A circuit board on a robot's column reads the motors' angle sensors. It needs a housing, which is also where the arm's cable conduit begins.

Seen from outside, (across, up) in mm from the conduit's centre:
- The column's milled pad has corners at (−148, 90), (−170, 2), (−136, −54), (50, −54), (50, 44) and (−4, 90). A 2 mm rubber gasket lies on it.
- M5 threads in the pad: (−137, 79), (−129, −43), (39, −43), (−10, 79).
- The board, 96 × 88 mm, is centred at (−92, 18) on 10 mm spacers. Cables loop up to 60 mm above the pad.
- The conduit's gland is M63 × 1.5 with 16 mm of thread. Its lock nut inside is 74 mm across and 8 mm high.

Sealing is to IP65. The conduit tugs at the gland whenever the arm moves. We build 400 a year.

The pad has six uneven corners and the gland needs a stiff wall, which suits a cast shell better than folded sheet. At 400 a year I sand-cast it in A356, mouth down over a core, with 2° of draft on the walls and 0.5° on the pillars inside.

The outline follows the pad, so the rim lies on the gasket all round. The box is 78 mm deep with a 5 mm roof. That leaves 73 mm inside, well over the cables' 60, except under the gland. Its thread reaches in to 78 − 16 = 62 mm above the rim, so there the cables have only 2 mm and the gasket's thickness to spare. Wall and lock nut take 5 + 8 = 13 of the gland's 16 mm of thread.

The four screws run the full depth in pillars that merge with the walls. No screw hole opens into the dry room, and the clamping force goes straight down to the rim.

Only the rim, the roof, the 63.5 mm gland hole and the four 5.5 mm screw holes are machined.

The roof is cast 3 mm higher, with its 3 mm rounding in that stock, and milled back to 78 mm. On a roof left as cast, the rounding would start 2.6 mm from the centre of the screw at (39, −43), and the 8.5 mm head, 4.25 mm in radius, would overhang it by up to 1.6 mm. The milled flat runs 5.7 mm out from that centre. It also gives the gland a smooth face to seal on, which rough cast skin isn't.

The model, in FreeCAD:

```python
"""Converter box. X is across and y is up, with the conduit's centre at (-322, 662); z is 0 at the rim."""

import math

import FreeCAD as App
import Part
from FreeCAD import Vector

STOCK = 3  # machining stock on castings
DRAFT = 2
CLEARANCE = {3: 3.4, 4: 4.5, 5: 5.5, 6: 6.6, 8: 9, 10: 11, 12: 13.5, 16: 17.5, 20: 22, 24: 25}
BOX_HOLE = ((-322, 662), 34)
BOX = [(-470, 752, 14), (-492, 664, 14), (-458, 608, 14), (-272, 608, 14), (-272, 706, 14), (-326, 752, 14)]
BOX_DEPTH = 78
BOX_WALL = 5
BOX_LEAN = 3
BOX_PILLAR = 7
BOX_MIDDLE = (-382, 680)
BOX_SCREWS = [(-459, 741), (-451, 619), (-283, 619), (-332, 741)]
GLAND_THREAD = 63


def rounded(points, z):
    """A wire at z from corners (x, y, radius)."""
    arcs = []
    for before, corner, after in zip(points[-1:] + points[:-1], points, points[1:] + points[:1]):
        p, r = Vector(corner[0], corner[1], z), corner[2]
        a = (Vector(before[0], before[1], z) - p).normalize()
        b = (Vector(after[0], after[1], z) - p).normalize()
        half = a.getAngle(b) / 2
        middle = p + (a + b).normalize() * (r / math.sin(half) - r)
        arcs.append((p + a * (r / math.tan(half)), middle, p + b * (r / math.tan(half))))
    edges = []
    for arc, following in zip(arcs, arcs[1:] + arcs[:1]):
        edges.append(Part.Arc(*arc).toShape())
        edges.append(Part.LineSegment(arc[2], following[0]).toShape())
    return Part.Wire(edges)


def oblong(w, h, r, centre=(0, 0)):
    return [(centre[0] + i * w / 2, centre[1] + j * h / 2, r) for i, j in ((-1, -1), (1, -1), (1, 1), (-1, 1))]


def pad(corners, root, top, draft=DRAFT):
    """A drafted pad: its corners hold at the top, and it widens toward the root."""
    spread = abs(root - top) * math.tan(math.radians(draft))
    wide = [(*p, c[2]) for p, c in zip(moved_in(corners, -spread), corners)]
    return Part.makeLoft([rounded(corners, top), rounded(wide, root)], True, True)


def moved_in(points, by):
    """The corners of an outline, each moved inward."""
    flat = [Vector(p[0], p[1], 0) for p in points]
    turn = 1 if sum(a.cross(b).z for a, b in zip(flat, flat[1:] + flat[:1])) > 0 else -1
    out = []
    for k, p in enumerate(flat):
        a = (p - flat[k - 1]).normalize()
        b = (flat[(k + 1) % len(flat)] - p).normalize()
        q = p + Vector(0, 0, turn).cross(a + b) * (by / (1 + a.dot(b)))
        out.append((q.x, q.y))
    return out


def box_outline(inset):
    return [(*p, c[2] - inset) for p, c in zip(moved_in(BOX, BOX_LEAN + inset), BOX)]


def box_skin():
    """As cast, with stock on the rim and the roof."""
    return pad(box_outline(0), -STOCK, BOX_DEPTH + STOCK)


def box_room():
    room = pad(box_outline(BOX_WALL), -STOCK - 1, BOX_DEPTH - BOX_WALL)
    for x, y in BOX_SCREWS:  # a pillar round each screw
        corner = (x + math.copysign(BOX_PILLAR, x - BOX_MIDDLE[0]), y + math.copysign(BOX_PILLAR, y - BOX_MIDDLE[1]))
        room = room.cut(pad(oblong(4 * BOX_PILLAR, 4 * BOX_PILLAR, BOX_PILLAR, corner), BOX_DEPTH, -STOCK - 2, 0.5))
    return room


def box_bores():
    return [Part.makeCylinder(CLEARANCE[5] / 2, BOX_DEPTH + 0.5, Vector(x, y, -0.5)) for x, y in BOX_SCREWS]


box = box_skin().cut(box_room())
# milled flat for the gland and the screws' heads
box = box.common(Part.makeBox(300, 200, BOX_DEPTH, Vector(-530, 580, 0)))
box = box.cut(Part.makeCylinder(GLAND_THREAD / 2 + 0.25, BOX_DEPTH, Vector(*BOX_HOLE[0], 0)))
for bore in box_bores():
    box = box.cut(bore)

result = box
Part.show(result)
```
